A 40 mm fan cools the processor in a drone's housing and must draw outside air through a duct from the nose; 500 ducts are needed a year. Measured from the centre of the fan's front face, the inlet's vent fabric (92 × 40 mm, over slots that fill 84 × 33 mm) lies 52.5 mm ahead and 31 mm lower, and two bosses for fixing face aft 46.4 mm ahead, 6 mm lower and 30 mm to each side. The fan's bore is 37.4 mm, its screw heads (5.5 mm across, 3 mm high) stand on a 32 mm square, and a camera up to 37 mm wide fills the space from 34 to 46 mm ahead, down to 3 mm below the fan's centre; the air is damp, from -20 to 50 °C, and at most 11 m³/h.

The duct has to turn a wide, low mouth into a round one that sits 31 mm higher, and pass under the camera on the way. Its bore is 29 mm high at the knee and 35 mm at the fan, so no single straight core could form it. It is therefore printed in PA12, which needs no tool.

The mouth is 87 × 35 mm inside and covers all the slots. The knee, 50 × 32 mm outside, keeps the duct about 6 mm below the camera. The fan end is 38 mm across outside and 35 mm inside, which leaves 0.8 mm to each screw head; its last 4.6 mm are straight, longer than the heads are high. The print's tolerance of about ±0.3 mm and the ears' play of 0.2 mm on their 2.2 mm screws can use up 0.5 mm of that gap. An end 39.2 mm across would leave only 0.2 mm, and the duct could then catch on a head. It stops 0.4 mm short of the fan, so the fan isn't loaded.

The duct is narrowest where it climbs from the knee to the fan: about 20 mm high square to the flow, or some 700 mm², which carries 11 m³/h at a little over 4 m/s. Walls are 1.5 mm measured square to the fan's axis, but the upper wall of the steep climb is only 0.8 mm thick; that can still be printed, and it bears little more than the duct's own weight. Two ears 1.5 mm thick take small screws into the bosses.

The model, in CadQuery:

```python
"""Air duct, in the drone's frame: +X points aft and +Z up, and the centre of the fan's front face is at (-74.6, 0, 77)."""

import math
import cadquery as cq

SIDES = (-1, 1)  # left, right
WALL = 1.6  # moulded shells
SEAM_GAP = 1.3
TOWER = (-106, -32)
NOSE_ROWS = [(SEAM_GAP, 0, 0), (9, 2.5, 0.3), (17, 10, 1.2), (23, 25, 4)]  # ahead of the tower, inset of the sides, of top and bottom
VENT_ROWS = (31, 37, 43, 49, 55, 61)
MEMBRANE = (92, 40, 0.3)
VENT_Z = sum(VENT_ROWS) / len(VENT_ROWS)
DUCT_KNEE, DUCT_WALL, DUCT_SCREWS = (-98, 50, 32, 53), 1.5, (30, 71)  # x, width, height and z where the duct has passed under the pilot camera
BOARD_T = 1.6
FLIGHT_AT = (-44, 0, 77)
SINK_GAP = 3
SINK = (40, 16)
FAN = 40
FAN_T = 10


def oblong(x, width, height, z, r):
    """A rounded rectangle across the duct."""
    w, h = width / 2, height / 2
    k = r * (1 - math.sqrt(0.5))  # from the sharp corner to the middle of its arc, along each side
    return (
        cq.Workplane("YZ", origin=(x, 0, z))
        .moveTo(w - r, -h)
        .threePointArc((w - k, -h + k), (w, -h + r))
        .lineTo(w, h - r)
        .threePointArc((w - k, h - k), (w - r, h))
        .lineTo(-w + r, h)
        .threePointArc((-w + k, h - k), (-w, h - r))
        .lineTo(-w, -h + r)
        .threePointArc((-w + k, -h + k), (-w + r, -h))
        .close()
        .val()
    )


NOSE_X = TOWER[0] - NOSE_ROWS[-1][0]
PILOT_CAMERA_X = NOSE_X + 8
DUCT_HOLES = [(side * DUCT_SCREWS[0], DUCT_SCREWS[1]) for side in SIDES]


def duct_form(inset):
    """From the inlet's fabric, under the pilot camera, to the fan's eye, between the heads of its screws."""
    fan_x, eye = FLIGHT_AT[0] - BOARD_T - SINK_GAP - SINK[1] - FAN_T, FAN - 2  # 0.8 clear of the heads
    rows = [(NOSE_X + WALL + MEMBRANE[2], MEMBRANE[0] - 2, MEMBRANE[1] - 2, VENT_Z, 4), (*DUCT_KNEE, 10), *((fan_x - gap, eye, eye, FLIGHT_AT[2], eye / 2 - 0.2) for gap in (5, 0.4))]
    wires = [oblong(x, width - 2 * inset, height - 2 * inset, z, r - inset) for x, width, height, z, r in rows]
    return cq.Workplane(obj=cq.Solid.makeLoft(wires, True))


lugs = (
    cq.Workplane("YZ", origin=(PILOT_CAMERA_X, 0, 0))
    .pushPoints([(y, z - 2.5) for y, z in DUCT_HOLES])
    .slot2D(5 + 7, 7, 90)
    .pushPoints(DUCT_HOLES)
    .circle(1.3)
    .extrude(DUCT_WALL)
)

result = duct_form(0).union(lugs).cut(duct_form(DUCT_WALL))
```
